A sprung leg must be caught at the end of its stroke, inside a round cup. The cup has a 16.3 mm bore and is closed by a lid 17.1 mm above its floor. A shaft with a 5.6 mm core and two opposite wings, 2.2 mm thick, turns in it. Two vanes stand in the cup. At rest, each vane's face is 100° from the middle of a wing, and that space is yours. Wing roots have a 2.1 mm radius, and the cup's corners at the vanes 1.55 mm.

Two buffers share each cup. Together they hold 1.8 N m at rest and absorb 2 J within 20° of further turn, at about 13 N m. We need 40 a year.

Two joules in so small a space call for a tough elastomer, so the buffer is polyurethane of 55 Shore D. At 40 a year it is milled from block; a mould would not pay.

It fills the sector between wing and vane, from 5.7 to 16.2 mm in diameter. Each buffer offers the wing a face of 5.25 x 14 mm at a mean radius of 5.5 mm, so 13 N m shared by two gives 16 MPa.

Solid polyurethane changes shape but hardly changes volume, so it needs somewhere to go. The length is 14 mm in a 17.1 mm space. The 2 J squeeze it by about 18%; a little further on it fills the cup and becomes a hard stop. The corners have radii of 2.2 and 1.6 mm, slightly over those of wing and cup, so that they do not ride on the fillets.

CAD program (FreeCAD, mm):

```python
"""Buffer. Polyurethane of 55 Shore D. A pair takes the 2 J that are left in a leg after the jump, squeezed by 18 per cent at 13 N m and 16 MPa;
a leg that is fired in the air squeezes them until they fill the cup."""

import math
import FreeCAD as App
import Part
from FreeCAD import Vector

CUP_BORE = 16.3
CUP_CORNER = 1.55
WING_ANGLE = 90
WING_T = 2.2
WING_ROOT = 2.1
WING_CORE = 5.6
BUFFER_ARC, BUFFER_T = 100, 14  # degrees from a wing to a vane, and a buffer's length


def polar(radius, angle):
    return Vector(radius * math.cos(math.radians(angle)), radius * math.sin(math.radians(angle)), 0)


def arc(center, radius, start, end):
    """An arc between two angles, in degrees."""
    points = [center + polar(radius, a) for a in (start, (start + end) / 2, end)]
    return Part.Arc(*points).toShape()


def buffer_face():
    inside, outside = (WING_CORE + 0.1) / 2, (CUP_BORE - 0.1) / 2
    root, corner = WING_ROOT + 0.1, CUP_CORNER + 0.05
    vane_angle = WING_ANGLE + BUFFER_ARC

    # The angles at which the wing's side meets the cup and the two fillets have their centres
    wing_side = WING_ANGLE + math.degrees(math.asin(WING_T / 2 / outside))
    root_angle = WING_ANGLE + math.degrees(math.asin((WING_T / 2 + root) / (inside + root)))
    corner_angle = vane_angle - math.degrees(math.asin(corner / (outside - corner)))
    root_center = polar(inside + root, root_angle)
    corner_center = polar(outside - corner, corner_angle)

    edges = [
        arc(Vector(0, 0, 0), outside, wing_side, corner_angle),
        arc(corner_center, corner, corner_angle, vane_angle + 90),
        Part.LineSegment(corner_center + polar(corner, vane_angle + 90), polar(inside, vane_angle)).toShape(),
        arc(Vector(0, 0, 0), inside, vane_angle, root_angle),
        arc(root_center, root, root_angle + 180, WING_ANGLE + 270),
        Part.LineSegment(root_center + polar(root, WING_ANGLE + 270), polar(outside, wing_side)).toShape(),
    ]
    return Part.Face(Part.Wire(edges))


buffer = buffer_face().extrude(Vector(0, 0, BUFFER_T))

result = buffer
Part.show(result)
```
